Along the lower left edge of a van's box, this part joins the side wall to the floor, on 100 vans a year. Measured from the box's outer lower edge and its front corner, the box is 3,120 mm long with corner pieces filling the first and last 60 mm; the 25 mm sandwich wall has its outer skin 3 mm inboard and its lower end 28.5 mm up, and six hollow aluminium floor bearers, 80 mm wide and 25 mm high, end 28.5 mm inboard with their undersides 3 mm up, centred at 95, 745, 1,395, 2,045, 2,695 and 3,030 mm, each with two holes for 6.4 mm blind rivets, 44 mm inboard and 32 mm apart. The wall and its display press down with 2 kN in a road shock, rain runs over the edge, and the outside stays in view.

The section is constant over 3 m and must hold two parts at right angles, which suits an extrusion; 6063-T6 extrudes well in thin hollow shapes and takes a powder coat.

Two 60 mm legs, 3 mm thick, cover the wall's outer skin and the bearers' undersides. Between them sits a closed 28 mm square. The wall stands above it and the bearers end against it, so it sets both positions before the adhesive cures. Each leg keeps 32 mm of bonding width beyond the square.

The wall's load acts 28.5 mm outside the rivets: 2 kN × 28.5 mm = 57 N m. The bearers back 465 mm of the rail, or 386 mm between the rivet holes, so the 3 mm leg sees about 98 MPa even if the bond gave nothing. The twelve rivets hold the leg against peeling.

The bar is sawn to 3,000 mm to fit between the corner pieces. Only the 6.6 mm rivet holes are drilled. The outer corner is rounded 4 mm.

CAD program (OpenSCAD, mm):

```openscad
// Bottom rail.
//
// For the left side; its leg is bonded and riveted under the floor bearers.
//
// The origin lies on the box's outer lower edge, 1,560 mm behind its front corner;
// +x points inboard, +y up and +z to the rear.

$fn = 96;

HALF = 650;  // half the width over the box and the skirts
BOX_FRONT = -395;
BOX_REAR = 2725;
BEARER_Y = [for (k = [0:4]) -300 + 650 * k, 2635];  // the last one carries the door's sill and the rear wall posts
SILL_RIVET = 6.4;
SILL_RIVET_X = 606;
SILL_RIVET_PITCH = 32;
LEG = 60;
LEG_T = 3;
PANEL = 25;
HOLLOW = LEG_T + PANEL;
BOX_L = BOX_REAR - BOX_FRONT;
BOX_Y = (BOX_FRONT + BOX_REAR) / 2;
CORNER_R = 4;
HOLLOW_R = 2;
eps = 0.5;

// The outer corner lies on the z axis; the legs run toward +x and +y.
module edge_profile(length) {
    corner = [for (a = [180:3.75:270]) CORNER_R * [1 + cos(a), 1 + sin(a)]];
    inside = HOLLOW - 2 * LEG_T;

    linear_extrude(height = length, center = true)
        difference() {
            polygon(concat(corner, [
                [LEG, 0], [LEG, LEG_T], [HOLLOW, LEG_T], [HOLLOW, HOLLOW],
                [LEG_T, HOLLOW], [LEG_T, LEG], [0, LEG]
            ]));
            translate([LEG_T, LEG_T])
                offset(r = HOLLOW_R) offset(delta = -HOLLOW_R)
                    square(inside);
        }
}

module bottom_rail() {
    difference() {
        edge_profile(BOX_L - 2 * LEG);
        for (y = BEARER_Y, side = [-1, 1])
            translate([HALF - SILL_RIVET_X, -eps, y - BOX_Y + side * SILL_RIVET_PITCH / 2])
                rotate([-90, 0, 0])
                    cylinder(d = SILL_RIVET + 0.2, h = LEG_T + 2 * eps);
    }
}

bottom_rail();
```
